- End fitting for a bare stranded aluminium rope, 3.7 mm thick, that returns 10 A of plasma current to a chamber's lift.
- Datum: the rope's axis where it enters; x along the rope.
- The rope is welded in and needs about 7 mm of lap.
- The lift has an M4 screw at x = 23, square to the rope. Its contact face is parallel to the rope, 9 mm to one side.
- Room: 30 mm along x, 14 mm across towards the screw's face, 9 mm in height.
- Vacuum down to 0.01 mbar, so no pocket may hold air. A separate clip takes any pull on the rope.
- 300 a year.

Rope and lug are to be welded, so the lug is aluminium too. 6101-T6 is the conductor grade. At 300 a year it is milled from bar.

The body is 15 × 12 × 8 mm. A 4 mm bore, 8 mm deep, takes the 7 mm lap of rope, which is welded round the mouth. The wall there is 1 mm on its thin side. Welding shuts the bore, so a 1.2 mm hole at x = 7 vents the space behind the rope.

A tongue 12 mm long and 3 mm thick carries on along the side next to the lift's face, 9 mm from the rope's axis. Its 4.5 mm hole leaves 2 × 1.75 × 3 mm = 10.5 mm² beside the screw, a little more than the metal in the stranded rope. A 3.2 mm fillet joins tongue and body; the other outline corners are rounded by 1 mm.

CAD program (OpenSCAD, mm):

```openscad
// Ground lug. The cable enters along x; the tongue takes an M4 screw of the lift.

$fn = 96;

M4_CLEAR = 4.5;
VENT_D = 1.2;
LAP = 7;
LUG_L = 15;
LUG_W = 12;
LUG_H = 8;
LUG_R = 1;
LUG_TONGUE_L = 12;
LUG_TONGUE_T = 3;
LUG_BLEND = 3.2;
LUG_BORE = 4;  // the rope is welded at the bore's mouth
LUG_BORE_DEPTH = 8;
LUG_BORE_Y = 3;
LUG_EYE_X = 23;
eps = 0.01;

module lug_outline() {
    near = -LUG_BORE_Y;
    far = LUG_W - LUG_BORE_Y;
    tip = LUG_L + LUG_TONGUE_L;
    root = [LUG_L, far - LUG_TONGUE_T];

    // outer corners
    offset(r = LUG_R) offset(delta = -LUG_R)
        // blend at the tongue's root
        offset(r = -LUG_BLEND) offset(delta = LUG_BLEND)
            polygon([
                [0, near], [LUG_L, near], root,
                [tip, far - LUG_TONGUE_T], [tip, far], [0, far]
            ]);
}

module lug() {
    difference() {
        linear_extrude(height = LUG_H, center = true)
            lug_outline();

        // bore
        translate([-eps, 0, 0])
            rotate([0, 90, 0])
                cylinder(d = LUG_BORE, h = LUG_BORE_DEPTH + eps);

        // vents the bore behind the rope
        translate([LAP, 0, -LUG_H / 2 - eps])
            cylinder(d = VENT_D, h = LUG_H / 2 + eps);

        // screw eye
        translate([LUG_EYE_X, LUG_W - LUG_BORE_Y + eps, 0])
            rotate([90, 0, 0])
                cylinder(d = M4_CLEAR, h = LUG_TONGUE_T + 2 * eps);
    }
}

lug();
```
